Design the right-hand rocker that lets a prosthetic knee yield at heel strike. The datum is its body pivot D.

- **Axles:** 10 mm nominal, ground to 9.98 mm, at D and at C, which is 21 mm from D, up and forward at 45°. Each must be gripped and drawn in by an M6 screw whose head is 12 mm across and 1.6 mm high.
- **Sideways:** the inner face runs 12.1 mm from the mid-plane. A side link passes at 22.6 mm.
- **Piston:** its axis runs through C, down and forward at 45°. Its saddle, of 10 mm radius, starts 7.5 mm from C and retreats 5.1 mm.
- **At rest:** the bar bears on a vertical land 3.85 mm ahead of D and 19 to 24 mm below it. A 5 mm buffer above the land, 16 mm below D and 16.5 mm from the mid-plane, stands 0.6 mm proud of it and meets the bar first.
- **After 13.8° of rocking:** it meets a flat seat, parallel to line DC and 15 mm below it.

D carries 4.2 kN cyclic, the land 2.3 kN, and the piston up to 1.5 kN. Quantity: 1,500 a year.

One flat profile can do all these jobs, so I mill it from 7075-T6 plate, 9.4 mm thick. That leaves 1.1 mm to the passing side link, and the screw heads sink into 1.7 mm counterbores.

Each axle sits in a blind 9.95 mm seat, 5.8 mm deep. At D that gives 4,150 N / (5.8 × 10) = 72 MPa, well below yield. The cyclic load also bends the tail, whose root is 10 mm deep: 2,300 N × 7.3 mm / (9.4 × 10² / 6) = 107 MPa, or about 140 MPa with the notch effect of the hollow there. Swinging from zero, that is ±70 MPa, against a fatigue strength of about 160 MPa for 7075-T6, which leaves room for the mean stress. A 1.9 mm web behind the seat takes the screw's pull against the axle's end.

The nose has a radius of 9.5 mm, to turn in the 10 mm saddle. Its centre lies 2 mm above C along the piston's axis. Through 13.8° it then strays only about 0.13 mm from that axis; centred on C it would stray 0.6 mm and push the piston sideways.

The tail reaches down behind the land, on a lever of about 21 mm. The sole is cut 13.8° out of parallel, so it lands flat on the seat.

CAD program (CadQuery, mm):

```python
"""Right fifth bar, the rocker on the right as seen from the front.

The part's origin is pivot D, on the inner face: x runs back, y up and z outward.
C, D, SADDLE_BACK, TAIL_TOP and TAIL_BOTTOM are measured from a point on the shin tube's axis, 26.85 mm ahead of D and 62.15 mm below it.
The stance screws lie on the pistons' axes.
"""

import math
import cadquery as cq


def polar(length, angle):
    return cq.Vector(length * math.cos(math.radians(angle)), length * math.sin(math.radians(angle)))


def heading(v):
    return math.degrees(math.atan2(v.y, v.x))


C = cq.Vector(12, 77)  # rear link to fifth bars
SLANT = 45  # of the stance screws and the fifth bars
FIFTH_BAR = 21
D = C + polar(FIFTH_BAR, -SLANT)  # fifth bars to body
STANCE_TURN = 13.8  # of the fifth bars, which lets the knee yield 12 degrees
FRAME_HALF = 21.5  # body and head
INNER_HALF = 11  # rear link and the body's tongue
THRUST_T = 1
SIDE_PLAY = 0.1
FORK_HALF = INNER_HALF + THRUST_T + SIDE_PLAY
AXLE_D = 10
AXLE_EDGE = 0.3
AXLE_PRESS_D = AXLE_D - 0.05  # holes that grip an axle: side links, fifth bars and head
LEAD_IN = 0.4
CAP_HEIGHT = 1.6
CAP_SEAT_D = 12.4
CAP_HOLE_D = 7.6
SEAT_DROP = 15  # from pivot D to the seat of the fifth bars
SADDLE_BACK = 23
BAR_R, BAR_SEAT, BAR_BEVEL, BAR_HOLLOW, BAR_CORNER = 10, 5.8, 0.6, 2.6, 1.5
NOSE, NOSE_R, NOSE_BACK, BROW_R = 7.5, 9.5, 38, 6  # the round under pivot C, whose centre keeps to the stance screw's axis through the yield
SOLE_FRONT, SOLE_BACK = 8, 3  # ahead of pivot D
TAIL_TOP, TAIL_BOTTOM, TAIL_WIDTH, TAIL_HOLLOW = 48.5, 39.5, 7.5, 4.5
BAR_T = FRAME_HALF - FORK_HALF
BAR_CAP_DEPTH = CAP_HEIGHT + 0.1


def outline(*corners):
    """A closed wire of arcs and their common tangents, anticlockwise. A corner is (centre, radius): negative for a hollow."""
    runs = []
    for (p, r), (q, s) in zip(corners, corners[1:] + corners[:1]):
        out = polar(1, heading(q - p) - math.degrees(math.acos((r - s) / (q - p).Length)))
        runs.append((p + out * r, q + out * s))
    start = runs[0][0]
    wire = cq.Workplane("XY").moveTo(start.x, start.y)
    for (_, b), (c, _) in zip(runs, runs[1:] + runs[:1]):
        wire = wire.lineTo(b.x, b.y).tangentArcPoint((c.x, c.y), relative=False)
    return wire.close()


def slant(up, forward, turn=0):
    """A place from pivot D: along the stance screws, and along the fifth bars."""
    return polar(up, SLANT + turn) + polar(forward, SLANT + 90 + turn)


def fifth_bar_outline():
    """A rocker: its nose turns in the saddle of the stance piston, its tail lies on the body's land at rest, and its sole meets the seat at full yield."""
    centre = C - D + polar(NOSE_R - NOSE, SLANT)
    brow = (C - D + centre) * 0.5 + polar(BAR_R - BROW_R, SLANT + 90)
    nose = [
        (brow, BROW_R),
        (centre, NOSE_R),
        (centre + polar(NOSE_R + BAR_HOLLOW + 0.02, SLANT + 180 + NOSE_BACK), -BAR_HOLLOW),
    ]
    sole = [(slant(BAR_CORNER - SEAT_DROP, forward, -STANCE_TURN), BAR_CORNER) for forward in (SOLE_FRONT, SOLE_BACK)]
    tail = [
        (cq.Vector(SADDLE_BACK + back, z) - D, r)
        for back, z, r in (
            (-TAIL_HOLLOW, TAIL_TOP, -TAIL_HOLLOW),
            (BAR_CORNER, TAIL_BOTTOM, BAR_CORNER),
            (TAIL_WIDTH - BAR_CORNER, TAIL_BOTTOM + 1, BAR_CORNER),
        )
    ]
    return outline((C - D, BAR_R), *nose, *sole, *tail, (cq.Vector(0, 0), BAR_R))


def outer_link(profile, thickness, bevel, pivots, seat_d, seat, cap_depth):
    """A plate that carries two axles: their seats inside (z = 0), counterbores for the axle screws outside."""
    link = (
        profile.extrude(thickness)
        .faces(">Z").edges().chamfer(bevel)
        .faces("<Z").edges().chamfer(LEAD_IN)
        .faces(">Z").workplane(origin=(0, 0, 0))
        .pushPoints(pivots)
        .cboreHole(CAP_HOLE_D, CAP_SEAT_D, cap_depth)
    )
    seats = cq.Workplane("XY").pushPoints(pivots).circle(seat_d / 2).extrude(seat)
    return (
        link.cut(seats)
        .faces("<Z").edges().filter(lambda e: e.IsClosed())
        .chamfer(AXLE_EDGE)
    )


def make_right_fifth_bar():
    pivots = [(0, 0), (C - D).toTuple()]
    return outer_link(fifth_bar_outline(), BAR_T, BAR_BEVEL, pivots, AXLE_PRESS_D, BAR_SEAT, BAR_CAP_DEPTH)


result = make_right_fifth_bar()
```
